This is the vertical axis of a surveying instrument: it hangs from the rotating frame and turns in a fixed sleeve. Any lean goes straight into the measured angles.

Distances run down from the frame's mounting face.
- Frame: 30 mm centring bore above the face, six M3 holes on a 48 mm circle, 56 mm recess
- Thrust bearing 51105 (25 mm bore, 11 mm high): top face at 3.5 mm
- Sleeve: 25 mm bore from 18.7 to 65.5 mm; lean in it at most 30 seconds of arc
- Below the sleeve: an M22×1 ring nut, 6 mm thick, keeps the upper part from lifting off, without dragging on the sleeve
- A plummet looks down the axis; its prism block has a 14 mm shank, 7 mm long, entering from above
- Upward jerk: 200 N
- Nothing may reach below 73 mm
- 2,000 a year, endless slow turning in grease

Thirty seconds over the sleeve's 46 mm allows only 0.0067 mm of play. No stock tolerance gives that, so each spindle is turned from C45, its journal induction hardened, and then ground and lapped to the measured bore of its own sleeve, 0.006 mm smaller. That is 27 seconds.

A 55 mm flange, 3.5 mm thick, sits between frame and thrust bearing, with a 29.97 mm spigot to centre it and six 3.4 mm holes. An undercut below the flange gives the grinding wheel room to run out.

At the lower end the journal stops at a shoulder 0.25 mm beyond the sleeve. The nut tightens against that shoulder, not the sleeve, so the axis stays free yet can't lift out.

A 14 mm bore runs right through for the plummet's light. At the thread relief, 200 N / 176 mm² is about 1 MPa.

CAD program (FreeCAD, mm):

```python
"""Spindle. Its z runs upward, and the frame's mounting face lies at z = 109.5 (BULKHEAD_Z)."""

import math
import FreeCAD as App
import Part
from FreeCAD import Vector

CLEAR = {2: 2.4, 2.2: 2.5, 2.5: 2.9, 3: 3.4, 4: 4.5}  # clearance holes
PLAY, LAPPED = 0.03, 0.006  # running clearance, off the shaft; that of the spindle, which is ground and lapped to its sleeve
SLEEVE_Z = 44
SPINDLE_D, SPINDLE_BORE, SPINDLE_SPIGOT, SPINDLE_FLANGE_D, SPINDLE_BOLT_R = 25, 14, 30, 55, 24
SPINDLE_THREAD = (22, 1)
THRUST_Z, THRUST_H = 95, 11  # thrust bearing 51105
BULKHEAD_Z = THRUST_Z + THRUST_H + 3.5
DOWN = Vector(0, 0, -1)


def polar(radius, degrees):
    return radius * math.cos(math.radians(degrees)), radius * math.sin(math.radians(degrees))


def circle_of(radius, count=3, first=0):
    return [polar(radius, first + 360 * k / count) for k in range(count)]


def turned(*profile):
    """Revolves a section of (diameter, z), or (diameter, z, chamfer), about z."""
    points = []
    for k, (d, z, *edge) in enumerate(profile):
        here = Vector(d / 2, 0, z)
        beside = [Vector(p[0] / 2, 0, p[1]) for p in (profile[k - 1], profile[(k + 1) % len(profile)])]
        points += [here + (p - here).normalize() * edge[0] for p in beside] if edge else [here]
    section = Part.Face(Part.makePolygon(points + [points[0]]))
    return section.revolve(Vector(0, 0, 0), Vector(0, 0, 1), 360)


def drilled(shape, holes):
    """Cuts holes (point, way, diameter, depth)."""
    return shape.cut([Part.makeCylinder(d / 2, depth + 1, point - way, way) for point, way, d, depth in holes])


SPINDLE_FLANGE_Z, SPINDLE_SHOULDER, SPINDLE_TOP = THRUST_Z + THRUST_H, SLEEVE_Z - 0.25, BULKHEAD_Z + 3.5
SPINDLE_BOLTS = circle_of(SPINDLE_BOLT_R, 6, 30)

d, end = SPINDLE_THREAD[0], SPINDLE_SHOULDER - 6.5
spindle = turned((SPINDLE_BORE, end), (d, end, 0.7), (d, SPINDLE_SHOULDER - 1.6), (d - 1.5, SPINDLE_SHOULDER - 1.6), (d - 1.5, SPINDLE_SHOULDER), (SPINDLE_D - LAPPED, SPINDLE_SHOULDER, 0.5),
                 (SPINDLE_D - LAPPED, SPINDLE_FLANGE_Z - 1.6), (SPINDLE_D - 1, SPINDLE_FLANGE_Z - 1.6), (SPINDLE_D - 1, SPINDLE_FLANGE_Z), (SPINDLE_FLANGE_D, SPINDLE_FLANGE_Z, 0.3), (SPINDLE_FLANGE_D, BULKHEAD_Z, 0.3),
                 (SPINDLE_SPIGOT - PLAY, BULKHEAD_Z), (SPINDLE_SPIGOT - PLAY, SPINDLE_TOP, 0.5), (SPINDLE_BORE, SPINDLE_TOP, 0.5))
spindle = drilled(spindle, [(Vector(x, y, BULKHEAD_Z), DOWN, CLEAR[3], 4.5) for x, y in SPINDLE_BOLTS])

result = spindle
Part.show(result)
```
